Where a crutch's inner tube slides out of its main tube, a guide is needed at the mouth. There is one at each end of the main tube, so 60,000 are needed a year.

Datum: the main tube's cut end.

- Main tube: 36 mm outside with its paint, with two opposite 4.3 mm holes 13 mm in from the end.
- Inner tube: 30 mm, anodised. It must slide by hand without grease and without a rattle that the user feels.
- Side load from the inner tube at the mouth: up to 700 N.
- A stop ring on the inner tube, 32.7 mm across, must be caught at the main tube's end, against a pull of 200 N.
- Locking buttons stand in 8.4 mm holes centred 23 mm in from the end; keep these free.
- The inner tube may begin to bend 5.5 mm beyond the end.
- No more than 50 mm across, and smooth to clothing.

The side load lands on the lip, so the lip has to be an unbroken ring. Acetal slides dry on anodised aluminium, and at this number it is injection moulded.

The lip reaches 4 mm past the tube's end and is bored 30.25 mm, for 0.25 mm of play. Its inner floor rests on the tube's end and overlaps the stop ring by about 1.2 mm. The seat is 36 mm for the first 8 mm, snug on the paint, then opens slightly as a lead-in. The skirt ends 18.5 mm in, just short of the button holes.

Two pips snap into the tube's holes. They are cones with 45° sides that reach only 0.4 mm into the holes, so they strip off the mould's core; no slide has to cut a window through the ring. Such low pips hold less than square ones, so the 200 N pull needs a test. The outside is 40.5 mm at most, with a 3 mm radius at the lip.

The model, in OpenSCAD:

```openscad
// Collar. Its floor is z = 0, where the main tube ends; the bore is snug on the tube's paint at the floor, and clear of it above.

$fn = 96;

MAIN_D = 36;
TUBE_D = 30;
COLLAR_D = 40.5;
COLLAR_SEAT = 18.5;
COLLAR_LIP = 4;
COLLAR_GRIP = 8;
PLAY = 0.25;  // of the inner tube in the lip, on the diameter
PIP_AT = 13;
CONE_H = 0.4;  // a collar's pips are cones of 45 degrees that strip off the core, so that its lip stays a closed ring
CONE_TIP = 2.8;

seat = MAIN_D / 2;
guide = (TUBE_D + PLAY) / 2;
outer = COLLAR_D / 2;

foot_r = 3;  // fillet of the outer edge at the bottom
rim_r = 1;   // fillet of the outer edge at the top
slope = 0.4 / (COLLAR_SEAT + COLLAR_LIP);  // the outside widens towards the top
lean = atan(slope);

// centre of a fillet of radius r at height z, tangent to the sloped outside
function fillet_centre(r, z) = [outer - slope * (COLLAR_SEAT - z) - r / cos(lean), z];

function arc(c, r, from, to, steps = 24) =
    [for (i = [0:steps]) let (a = from + (to - from) * i / steps) c + r * [cos(a), sin(a)]];

module profile() {
    polygon(concat(
        [[guide, -COLLAR_LIP]],
        arc(fillet_centre(foot_r, foot_r - COLLAR_LIP), foot_r, -90, -lean),
        arc(fillet_centre(rim_r, COLLAR_SEAT - rim_r), rim_r, -lean, 90),
        [[seat + 0.35, COLLAR_SEAT],
         [seat + 0.2, COLLAR_GRIP + 0.5],
         [seat, COLLAR_GRIP],
         [seat, 0],
         [guide, 0]]
    ));
}

module pip() {
    cylinder(h = 3 * CONE_H, r1 = CONE_TIP / 2, r2 = CONE_TIP / 2 + 3 * CONE_H);
}

module collar() {
    union() {
        rotate_extrude($fn = 192) profile();
        for (side = [1, -1])
            translate([side * (seat - CONE_H), 0, PIP_AT])
                rotate([0, side * 90, 0])
                    pip();
    }
}

collar();
```
